A servo drives a robot's elbow by toothed belt, and is shifted to tension it. This part carries the servo on the arm casting. Datum: the motor's middle position at the casting's seats; Y away from the elbow, X rearward, Z outward.

- Motor: 60 mm square flange 4 mm thick, 50 mm pilot, four plain 5.5 mm holes on a 70 mm circle at 45°. It hangs on the inner side, and its screws can only be driven from there.
- Casting: M4 threads at (-39, 8), (-30, -42) and (18, -42), screwed from outside.
- Travel: 1.5 mm each way along Y.
- The belt's edge runs at Z = 5.8. A cover passes the outer edge at Z = 4.3.
- Motor: 1.24 kg, 1.9 N m peak, on a pulley of 14.3 mm pitch radius.
- Indoors; 1,200 a year.

The motor's holes are plain and nothing can be held on the outer side, so the plate itself must carry the threads. The cover allows 4.3 mm, and I use 4 mm DC01. An M5x8 screw through the 4 mm flange then has five pitches of thread and ends flush, clear of the belt.

At peak torque the belt pulls with 1.9 / 0.0143 = 133 N. Three M4 screws hold that by friction. They pass through slots 4.5 mm wide with 3 mm between end centres, which gives the 1.5 mm each way. Slots of 5.5 mm, the clearance for M5, are too wide: a 7.6 mm M4 button head then bears on only 1 mm of plate at each side, and on 0.3 mm at one side when the screw touches the other, so it can tilt and work loose. At 4.5 mm it bears on 1.55 mm at each side, and never on less than 1.3 mm.

A 50.3 mm hole centres the motor's pilot and lets the pulley through. Beside the motor the edge is 30.5 mm from its axis, which leaves at least 3 mm of metal outside each M5 hole. Toward the elbow and the front the plate spreads out to reach its three seats.

Laser cutting makes outline, hole and slots. Only the four M5 holes are drilled and tapped before zinc plating.

The part in CadQuery (millimetres):

```python
"""J3 motor plate."""

import cadquery as cq

# standard 60 mm servo flange: pilot 50, four holes on a circle of 70
FRAME = 60
PILOT = 50
CIRCLE = 70
SCREW = 5
SCREWS = 4
THICKNESS = 4
CLEARANCE = 4.5  # for the M4 screws that hold the plate to its casting; it sets the width of the slots
BELT_TAKE_UP = 3
J3_PLATE_SCREWS = ((-39, -8), (-30, 42), (18, 42))  # from the motor's axis
J3_PLATE_SLOTS = [(x, -z) for x, z in J3_PLATE_SCREWS]

half = FRAME / 2 + 0.5

# The motor slides with this plate to tension its belt.
result = (
    cq.Workplane("XY")
    .polyline([(half, half), (half, -51), (-38, -51), (-46, -20), (-46, 18), (-26, half)])
    .close()
    .extrude(THICKNESS)
    .edges("|Z")
    .fillet(5)
    .faces(">Z")
    .workplane(origin=(0, 0, 0))
    .hole(PILOT + 0.3)
    .pushPoints(J3_PLATE_SLOTS)
    .slot2D(BELT_TAKE_UP + CLEARANCE, CLEARANCE, 90)
    .cutThruAll()
    # motor screws
    .polarArray(CIRCLE / 2, 180 / SCREWS, 360, SCREWS)
    .hole(SCREW)
)
```
